Treats in a robot's hopper must stay fresh, so the lid needs a seal between its skirt and a flat ledge, soft enough to close with about 3 N. The skirt is 1.6 mm thick and follows a round of 75.4 mm radius with a concave front, 4.1 mm behind the back of the robot's head. The middle of that front is an arc of 170.2 mm radius, which comes within 35.7 mm of the round's centre; at each side it runs into an arc of 25.6 mm radius, centred 67 mm ahead of the round's centre and 40.2 mm to the side. When the lid is shut the skirt's lower edge stands 2.2 mm above the ledge. Over 35 mm at the tail the skirt is interrupted and another piece of the lid, 34.6 mm wide, backs the seal from inside. The seal touches food, gets washed with the lid, and is needed 50,000 times a year.

Closing a joint this long with 3 N rules out squeezing a solid cord. A thin lip that bends does it: 0.9 mm wide, slanted inward at 45° and so about 0.6 mm thick. Free, it reaches 0.5 mm below the ledge's level, which is the amount it bends when the lid shuts.

Above the lip a channel holds the seal on the skirt. Its groove is 1.3 mm wide for a 1.6 mm skirt and 1.8 mm deep, with legs 1 mm thick, so it grips by stretch and pulls off for washing without glue. At the tail the inner leg is left out over 34 mm, where the other piece takes its place.

Food-contact silicone stays soft and stands washing. The ring is pressed in one piece, without a joint that could leak, and its flexible legs let it be stripped from the tool.

The model, in build123d:

```python
"""Lid seal. A channel that grips the lid's skirt, and a slanted lip that bends on the hopper's ledge under about 3 N.
Drawn as it lies in the robot: the ledge is at z = 88, the round's centre at x = 56, y = 0, and the tail points to +x."""

import math
from build123d import *

SIDES = (-1, 1)
DRAFT = 0.7
ROUND_X = 56
HEAD_X = -11
LEDGE_Z = 88
BACK_OVAL = (27.2, 61.7)
BACK_CORNER = 21.5
SKIRT_Z = 90.2
SKIRT_R, SKIRT_FRONT, SKIRT_T, SEAL_T, SEAL_SQUEEZE = 75.4, 4.1, 1.6, 0.9, 0.5
LATCH_AXES = (20.2, 17.3)


def slope(angle=DRAFT):
    return math.tan(math.radians(angle))


def block(x0, x1, y0, y1, z0, z1):
    return Solid.make_box(abs(x1 - x0), abs(y1 - y0), abs(z1 - z0), Plane((min(x0, x1), min(y0, y1), min(z0, z1))))


def peg(x, y, root, tip, d, draft=DRAFT):
    """A round pin, or the hole that one leaves: d across at its tip and wider at its root."""
    at = Plane((x, y, root), x_dir=(-1, 0, 0), z_dir=(0, 0, tip - root))
    if not draft:
        return Solid.make_cylinder(d / 2, abs(tip - root), at)
    return Solid.make_cone(d / 2 + abs(tip - root) * slope(draft), d / 2, abs(tip - root), at)


def tapered(face, root, tip, draft=DRAFT):
    """A flat outline, set at the height root and drawn with draft to the height tip."""
    face, way = face if face.normal_at().Z > 0 else -face, (0, 0, abs(tip - root))
    prism = Solid.extrude_taper(face, way, draft) if draft else Solid.extrude(face, way)
    return (prism if prism.center().Z * (tip - root) > 0 else prism.mirror(Plane.XY)).moved(Pos(0, 0, root))


def head_back(gap):
    """The back of the head as three arcs, grown by gap."""
    (back, half), small = BACK_OVAL, BACK_CORNER
    large = ((half - small) ** 2 / (back - small) + back + small) / 2
    turn = math.degrees(math.atan2(half - small, large - back))
    with BuildSketch() as s:
        with BuildLine():
            CenterArc((HEAD_X + back - large, 0), large + gap, -turn, 2 * turn)
            corners = [CenterArc((HEAD_X, side * (half - small)), small + gap, side * turn, side * (90 - turn)) @ 1 for side in SIDES]
            Polyline(corners[0], corners[0] - (40, 0), corners[1] - (40, 0), corners[1])
        make_face()
    return s.sketch.face()


def behind_head(gap, z0, z1, draft=DRAFT):
    """What the head takes out of the round: its outline grown by gap at z0, and by the draft on the way to z1."""
    return tapered(head_back(gap + abs(z1 - z0) * slope(draft)), z1, z0, draft)


def crescent(r, gap, root, tip, draft=DRAFT):
    """The plan of skirt and seal, r round and gap behind the head at the height root, narrowing toward the height tip."""
    past = math.copysign(0.2, tip - root)
    return peg(ROUND_X, 0, root, tip, 2 * (r - abs(tip - root) * slope(draft)), draft) - behind_head(gap - 0.2 * slope(draft), root - past, tip + past, draft)


def plan(inset, root, tip, draft=0):
    return crescent(SKIRT_R - inset, SKIRT_FRONT + inset, root, tip, draft)

floor, top = SKIRT_Z - SEAL_T, SKIRT_Z + 1.8
with BuildPart() as p:
    add(plan(-0.75, floor, top) - plan(SKIRT_T + 0.95, floor - 1, top + 1))
    add(plan(0.25, SKIRT_Z, top + 1) - plan(SKIRT_T - 0.05, floor, top + 2), mode=Mode.SUBTRACT)
    add(block(120, 140, 0.15 - LATCH_AXES[1], LATCH_AXES[1] - 0.15, SKIRT_Z, top + 1) & peg(ROUND_X, 0, 80, 99, 2 * SKIRT_R - 2, 0), mode=Mode.SUBTRACT)
    add(plan(-0.6, floor, LEDGE_Z - SEAL_SQUEEZE, 45) - plan(SEAL_T - 0.6, floor, LEDGE_Z - 1, 45))

result = p.part
```
